A robot's cables rise through the middle of its turning base joint, and this fixed part keeps them apart from the joint's oil and its rotating pieces. Taking the flat floor of the base casting's recess as zero, a 110 H7 bore goes right through the 30 mm of casting below it, a shaft seal for 110 mm turns round the part between 193 and 205 mm above it, the rotating bores narrow to 116 mm from 171 mm upward, and the column's top face is at 209 mm. The inside must pass an 80 mm clear way plus a plastic lining at least 8 mm thick, the joint turns at up to 123°/s, no oil may creep past the lower end, and 400 are made a year.

The seal sets the outside at 110 mm and the lined cable way asks for at least 96 mm inside. A 100 mm bore leaves a 5 mm wall, so the piece is turned from S355 tube, 239 mm long.

The lowest 30 mm are turned 0.12 mm over size and pressed into the casting. A 114 mm collar, 10 mm high, lands on the recess floor and sets the height. In the pressed length a groove 2.5 mm wide and 1.66 mm deep takes a 2 mm O-ring, because a press fit alone may weep.

Above the collar the tube stays at 110 mm up to the taper at its top, clears the narrowest rotating bore by 3 mm a side, and ends level with the column's top face, 4 mm past the seal. At 123°/s the seal's lip rubs at only 0.12 m/s, so a finely turned track is used without grinding.

The seal is pushed on from above, and a 0.5 mm chamfer would narrow the end only to 109 mm, where a lip for 110 mm needs about 104.5 mm, or it may catch and tear. So the top has a smooth taper at 30° to the axis, 4.8 mm long, from 110 down to 104.5 mm; the lip runs some 12 mm below the end, clear of it. Inside the taper the end face is still 1.75 mm wide.

The model, in CadQuery:

```python
"""Cable tube, upright; the floor of the base casting's recess is at z = 221."""

import cadquery as cq

PRESS = 0.08  # the pressed end is 1.5 times this over size: 0.12, which is t6 at 110 mm
LEAD_IN = 0.5  # chamfer of turned edges and bored mouths
STOCK = 4  # machining stock on castings
BASE_TOP = 225
BASE_DECK = 195
PILOT = 4  # depth of the recess that centres a reducer's carrier
MOTOR_PAD_Z = 430
GLANDS = {1.5: (2, 1.2), 2: (2.5, 1.6), 2.5: (3.4, 2)}  # O-ring grooves, by cord: width, depth; 20% squeeze, 80% fill at most

TUBE_RING_Z = 212
TUBE_NOSE = (104.5, 4.8)  # diameter and length of the 30 degree cone that leads the shaft seal's lip on

low = BASE_DECK - STOCK
press_d = 110 + 1.5 * PRESS

# The half section, as (radius, z) points
tube = (
    cq.Workplane("XZ")
    .polyline([
        (100 / 2, low),
        (press_d / 2, low),
        (press_d / 2, BASE_TOP - PILOT),
        (114 / 2, BASE_TOP - PILOT),
        (114 / 2, BASE_TOP + 6),
        (110 / 2, BASE_TOP + 6),
        (110 / 2, MOTOR_PAD_Z - TUBE_NOSE[1]),
        (TUBE_NOSE[0] / 2, MOTOR_PAD_Z),
        (100 / 2, MOTOR_PAD_Z),
    ])
    .close()
    .revolve(360, (0, 0), (0, 1))
)

# Lead-ins: the pressed end, the bore's upper mouth and the collar
tube = tube.faces("<Z").edges().chamfer(LEAD_IN)
tube = tube.faces(">Z").edges(cq.selectors.RadiusNthSelector(0)).chamfer(LEAD_IN)
tube = tube.edges(cq.selectors.RadiusNthSelector(-1)).chamfer(LEAD_IN)

# The groove round the tube for an O-ring
width, depth = GLANDS[2]
groove = (
    cq.Workplane("XY", origin=(0, 0, TUBE_RING_Z - width / 2))
    .circle(110 / 2 + 15)
    .circle(110 / 2 - depth)
    .extrude(width)
)

result = tube.cut(groove)
```
